We need the piece that joins a robot's forearm to the torque sensor of its roll joint. The forearm is a long tube, so nobody can drive screws from inside it.

Measure from the sensor's face, positive towards the forearm. The sensor is 56 mm across, with eight M3 threads on a 49 mm circle, the first at 22.5°. A 3 mm dowel stands 3 mm proud on the same circle at 0°. The forearm's 70 mm bore runs from 4 to 14.5 mm and ends at a shoulder with a 64 mm opening. Its wall, 5.3 mm thick there, has eight radial holes for countersunk M3 x 10 screws at 9 mm, every 45° from 0°. A rubber seal grips a 70 mm spigot just behind the forearm's end. Screw heads of the fixed side start at −5.5 mm. Keep 30 mm free in the middle for cables.

Torque peaks at 28 N·m, and tilt at about 44 N·m. Splash and dust. We build 600 a year.

The forearm can't be screwed on from inside, so this piece goes onto the sensor first and the forearm slides over it. That makes it a plain ring, turned from 6061 and anodised: 70 mm outside, 36 mm bore, 16.5 mm long.

A 56 mm recess, 2 mm deep, centres it on the sensor. Eight counterbores 7 mm deep sink the M3 heads and leave 7.5 mm of metal under them, so M3 x 12 screws reach 4.5 mm into the sensor. A reamed hole takes the dowel and fixes the angle.

Eight blind M3 threads in the rim meet the forearm's radial screws. They lie between the axial screws, so those holes don't meet. The one at 0° points at the dowel's hole, and its drill stops 1.7 mm short of that. At peak torque each carries 28 / 0.035 / 8 = 100 N. Tilt adds up to 2 × 44 / (8 × 0.035) = 314 N, even if the bore helped nothing.

The ring runs on 6 mm behind the forearm's end, which gives the seal its 70 mm spigot.

The model, in build123d:

```python
"""Forearm hub. z runs away from the forearm, and the sensor's face lies at z = -25.5; so the brief's 4 mm is z = -29.5."""

import math
from functools import cache
from typing import NamedTuple
from build123d import *

SEAM = 0.5  # running gap
PITCH = {2: 0.4, 2.5: 0.45, 3: 0.5, 4: 0.7, 5: 0.8, 6: 1}
CLEARANCE = {2: 2.4, 2.5: 2.9, 3: 3.4, 4: 4.5, 5: 5.5, 6: 6.6}
SUNK_BY = 0.2  # a countersunk head lies so far under the surface
DRILL_POINT = 140
EDGE = 0.4  # chamfer on turned corners
DOWEL_SLIP = 3.05


class Screws(NamedTuple):
    """A circle of screws."""
    count: int
    d: float
    length: float
    pcd: float
    start: float = 0


class Holes(NamedTuple):
    """Like holes. Each place is a mouth, with z pointing out of the metal; d and depth are those of the drill, the reamer or the thread."""
    kind: str  # drilled, reamed or tapped
    places: list
    d: float
    depth: float
    blind: bool = False
    bore: tuple = ()  # a counterbore's diameter and depth
    sink: float = 0  # a countersink's diameter


RING_D = 86.6
RING_T = 3
RING_W = 10
HUB_SCREW, HUB_SCREWS_AT, HUB_L = (3, 10), range(0, 360, 45), 10.5
BODY_WALL, WEB, BEARING_LIP = 3, 8, 1  # round the stator; between gear and motor; before a ball bearing
BEARING_PROUD = 2
WASHER_H = 1.6
CUP_BOSS_H = 0.5  # inside the joint, the output hub's face under the flexspline stands so far proud of the lip that clamps the bearing
ROTOR_OVERHANG = 2
RUNNING = 0.5
ENCODER_T = 2
ENCODER_GAP = 1
TUBE_BALL_GAP = 0.8
SPIDER_H = 5
BOARD_T = 1.6
POSTS_AT = 90
READER_AT = 30
LEADS_AT = 150
LINK_AT = 270
LEAD_BOW = 25


class Joint:
    """One size of cartridge: the given sizes, and the levels that follow from them."""

    def __init__(self, name, **sizes):
        vars(self).update(sizes, name=name)
        self.body_d = self.gear_d + 2 * BODY_WALL
        self.bearing_z = -self.shoulder - self.bearing[2]
        self.flange_z = self.bearing_z + BEARING_PROUD
        self.retainer_z = self.bearing_z - self.mount.d
        self.seal_z = self.bearing_z - RUNNING - self.seal[2]
        self.sensor_z = self.seal_z - 1.5
        self.face_z = self.sensor_z - self.sensor_t
        self.cup_z = self.lip - self.shoulder + CUP_BOSS_H
        self.clamp_z = self.cup_z + self.boss_t
        self.spline_z = self.cup_z + self.cup_l
        self.web_z = self.spline_z + self.spline_w
        self.wave_z = self.web_z - RUNNING - self.wave_w
        self.tube_seal_z = self.wave_z - self.wave_screws.d - RUNNING
        self.shaft_z = self.web_z - 2
        self.motor_z = self.web_z + WEB
        self.stator_z = self.motor_z + RUNNING
        self.stack_z = self.stator_z + (self.motor_l - self.stack) / 2
        self.rotor_z, self.rotor_end = self.stack_z - ROTOR_OVERHANG, self.stack_z + self.stack + ROTOR_OVERHANG
        self.cover_z = self.stator_z + self.motor_l + 1
        self.rear_z = self.rotor_end + self.rear_gap
        self.back_z = self.rear_z + self.rear_ball[2] + WASHER_H + BEARING_LIP
        self.brake_z = self.back_z + self.brake[1]
        self.ring_z = self.brake_z + ENCODER_GAP
        self.output_ring_z = self.ring_z + ENCODER_T + ENCODER_GAP
        self.tube_ball_z = self.output_ring_z + ENCODER_T + TUBE_BALL_GAP
        self.spider_z = self.tube_ball_z + TUBE_BALL_GAP
        self.rim_z = self.spider_z - self.standoff_h
        self.board_z = self.spider_z + SPIDER_H
        self.top_z = self.board_z + BOARD_T
        self.tube_z, self.tube_end = self.flange_z + 2, self.tube_ball_z + self.tube_ball[2]


WRIST_SIZES = dict(  # the high-torque grade of size 14, which has the plain one's sizes: 14 N m in the mean, 36 to start and stop
    gear=14, gear_torque=10, gear_d=50, teeth_d=35.6, spline_w=6, wave_w=5.5, cup_l=18.5, boss=(11, 23), stack=8, motor_l=16, stator_bore=35, rotor_bore=26, motor_torque=0.25,
    bearing=(30, 55, 10), roller_pcd=42.1, roller_d=3.8, bearing_kn=8.36, seal=(35, 47, 4), flange_d=70, sensor_d=56, rim_d=42, spokes=(8, 2.5), rated=14, peak=28, brake_torque=0.3,
    mount=Screws(12, 3, 25, 63), retainer_screw=12, spline_screws=Screws(6, 3, 12, 44), cup_screws=Screws(6, 4, 12, 17), wave_screws=Screws(4, 2, 8, 15, 45),
    hub_screws=Screws(6, 3, 16, 23, 30), hub_dowels=Screws(2, 3, 8, 24.8, 10), link_screws=Screws(8, 3, 12, 49, 22.5), rear_gap=1, standoff_h=15,
    front_ball=(20, 32, 7), rear_ball=(15, 24, 5), ball_names=("6804", "6802"), tube_ball=(8, 12, 3.5), tube_seal=(9, 22, 7), shaft_bore=10, tube=(9, 6), ring_seat=8.5, brake=(39, 11), encoder_d=24,
    board=(54, 10), spider_d=37, brake_screws=Screws(3, 2.5, 14, 33.5, POSTS_AT), posts=Screws(3, 2.5, 12, 45.2, POSTS_AT), post_af=5, shoulder=4, lip=3.5, lip_r=0.3, sensor_t=5.5, grip=7.5, boss_t=2.4,
    plugs=dict(tube=(55, 14), link=(LINK_AT, 14), sensor=(340, 9.6), motor=(LEADS_AT, 21), brake=(LINK_AT, 22.6), encoder=(READER_AT + LEAD_BOW, 22.4), light=(60, 22.4)),
    motor_cores=3, lead_way=((LEADS_AT, 22.6), (188, 24.6)), lead_notch=4, board_notch=(5, 4), hole_flats=8, grommet_bore=3,
    cores=("red", "black", "orange", "yellow", "blue"))
SMALL = Joint("Small", seam_z=-29, **WRIST_SIZES)
PILOT_L = 2


def half_section(outside, inside=None, edge=EDGE, hollow=False):
    """The half section of a round piece. Each side is the z where it starts, then (diameter, z to) for each step; corners that stand out are chamfered, or those of the metal round a hollow."""
    def side(z, *steps):
        return [(d / 2, level) for (d, to), at in zip(steps, (z, *(to for _, to in steps))) for level in (at, to)]
    corners = [Vector(p) for p in side(*outside) + side(*(inside or (outside[0], (0, outside[-1][1]))))[::-1]]
    points = []
    for a, b, c in zip(corners[-1:] + corners, corners, corners[1:] + corners[:1]):
        size = min(edge, 0.4 * (b - a).length, 0.4 * (c - b).length)
        points += [b + (a - b).normalized() * size, b + (c - b).normalized() * size] if size and b.X and ((b - a).cross(c - b).Z > 0) != hollow else [b]
    with BuildSketch(Plane.XZ) as section:
        Polygon(*points, align=None)
    return section.sketch


def circle_of(screws, z, rear=True):
    """The places of a circle of screws at one level, with their heads to the rear or to the front."""
    return [Rot(0, 0, screws.start + 360 * k / screws.count) * Pos(screws.pcd / 2, 0, z) * Rot(0 if rear else 180, 0, 0) for k in range(screws.count)]


def round_about(angles, r, z):
    """Places that face outward from the axis."""
    return [Rot(0, 0, angle) * Pos(r, 0, z) * Rot(0, 90, 0) for angle in angles]


def thread_for(d, grip):
    """How deep a blind hole is tapped for a screw that goes so far in."""
    return round(grip + 1.5 * PITCH[d] + 0.1, 1)


def core_depth(holes):
    """How deep the drill's full diameter goes under a blind thread."""
    return round(holes.depth + 1.5 * PITCH[holes.d] + 0.2, 1)


def hole_shape(holes):
    r, lead, cone = holes.d / 2, 0.3, 1 / math.tan(math.radians(DRILL_POINT / 2))
    mouth = [(r, lead)]
    if holes.bore:
        mouth = [(holes.bore[0] / 2, lead), (holes.bore[0] / 2, -holes.bore[1]), (r, -holes.bore[1])]
    if holes.sink:
        mouth = [(holes.sink / 2 + lead, lead), (r, r - holes.sink / 2)]
    if not holes.blind:
        foot = [(r, -holes.depth - lead), (0, -holes.depth - lead)]
    elif holes.kind == "tapped":
        core = r - PITCH[holes.d] / 2
        foot = [(r, -holes.depth), (core, -holes.depth), (core, -core_depth(holes)), (0, -core_depth(holes) - core * cone)]
    else:
        foot = [(r, -holes.depth), (0, -holes.depth - r * cone)]
    with BuildPart() as shape:
        with BuildSketch(Plane.XZ):
            Polygon((0, lead), *mouth, *foot, align=None)
        revolve(axis=Axis.Z)
    return shape.part


def drill(table):
    """Cuts a table of holes into the piece that is being built."""
    add([at * shape for holes in table for shape in [hole_shape(holes)] for at in holes.places], mode=Mode.SUBTRACT)


def clear(screws, z, depth, rear=True, **more):
    return Holes("drilled", circle_of(screws, z, rear), CLEARANCE[screws.d], depth, **more)


def dowel_place(j, z, rear=False):
    return circle_of(j.link_screws._replace(count=1, start=0), z, rear)


def bulkhead_z(j):
    """Where the heads of the screws into the torque sensor bear."""
    return j.face_z - j.grip


def eye_d(j):
    return j.rim_d - 6


SLEEVE_Z, SLEEVE_D = SMALL.seam_z - SEAM, RING_D - 2 * RING_T
RING_Z = SLEEVE_Z - RING_W / 2


def forearm_hub_holes():
    j, end, (d, length) = SMALL, SLEEVE_Z - HUB_L, HUB_SCREW
    return [clear(j.link_screws, end, j.face_z - end, rear=False, bore=(6, bulkhead_z(j) - end)), Holes("reamed", dowel_place(j, j.face_z, True), DOWEL_SLIP, j.face_z - end),
            Holes("tapped", round_about(HUB_SCREWS_AT, j.flange_d / 2, RING_Z), d, thread_for(d, length + SUNK_BY - (SLEEVE_D - j.flange_d) / 2), blind=True)]


@cache
def make_forearm_hub():
    j, end = SMALL, SLEEVE_Z - HUB_L
    with BuildPart() as hub:
        revolve(half_section((end, (j.flange_d - 0.02, j.face_z + PILOT_L)), (end, (eye_d(j), j.face_z), (j.sensor_d, j.face_z + PILOT_L)), 0.5), Axis.Z)
        drill(forearm_hub_holes())
    return hub.part


result = make_forearm_hub()
```
